Two flat springs carry the plunger of a proportional gas valve, and this part, needed 3,000 times a year, clamps their rims and the spacer between them up against a shoulder in the valve's base. Heights count from the base's lower face, which sits on the flow block: the base has an M27 x 0.75 internal thread from 1.5 to 5 mm, an undercut of 27.2 mm diameter up to 6.2 mm and a 25.8 mm bore above that, and the lower spring's underside lies at 7 mm, with a rim from 23.4 to 25.78 mm in diameter and arms inside it that must flex freely. Each spring pulls with 1.3 N/mm x 1.1 mm = 1.4 N along the axis; the space holds dry gas at 5 bar, proof-tested at 10 bar, at -10 to 60 °C, nothing may rust, and a workshop undoes the part from below by hand, with the plunger's end still in the middle.

A threaded ring clamps the rims evenly and leaves the middle open for the plunger and the gas. It is turned from 316 tube, which stands the gas without rusting.

- **Bore, 23.8 mm:** it lies 0.2 mm outside the rim's inner edge all round, so the ring never touches the arms and their bending length stays free.
- **Nose, 25.7 mm:** it enters the 25.8 mm bore and presses on a land 0.95 mm wide. The thread ends inside the undercut, so the ring tightens on the spring and not on the edge of the bore.
- **Height, 6 mm:** this leaves 1 mm to the flow block. 3.5 mm of thread engages, over four turns, which is plenty against a few newtons.
- **Slots:** two, 3 mm wide and 1.2 mm deep, are milled across the lower face. A two-pronged key fits them, clear of the plunger's end.

The model, in build123d:

```python
"""Clamp ring. Screws into the base and clamps the rims of both flat springs."""

from build123d import *

LEAF_Z = 7
CHAMBER_D = 23.8
RING_THREAD, RING_Z, RING_NOSE_L, RING_SLOT_W, RING_SLOT_L, RIM_SPACER_D = 27, 1, 1.5, 3, 1.2, 25.7
UP = (Align.CENTER, Align.CENTER, Align.MIN)


def section(*points):
    """Half section of a round piece, as (diameter, z) points."""
    with BuildSketch(Plane.XZ) as half:
        with BuildLine():
            Polyline([(d / 2, z) for d, z in points], close=True)
        make_face()
    return half.sketch


RING_OUTSIDE = [(RIM_SPACER_D, LEAF_Z), (RIM_SPACER_D, LEAF_Z - RING_NOSE_L + 0.6), (RING_THREAD, LEAF_Z - RING_NOSE_L),
                (RING_THREAD, RING_Z)]

with BuildPart() as nut:
    revolve(section((CHAMBER_D, LEAF_Z), *RING_OUTSIDE, (CHAMBER_D, RING_Z)), Axis.Z)
    with Locations((0, 0, RING_Z)):
        Box(2 * RING_THREAD, RING_SLOT_W, RING_SLOT_L, align=UP, mode=Mode.SUBTRACT)

result = nut.part
```
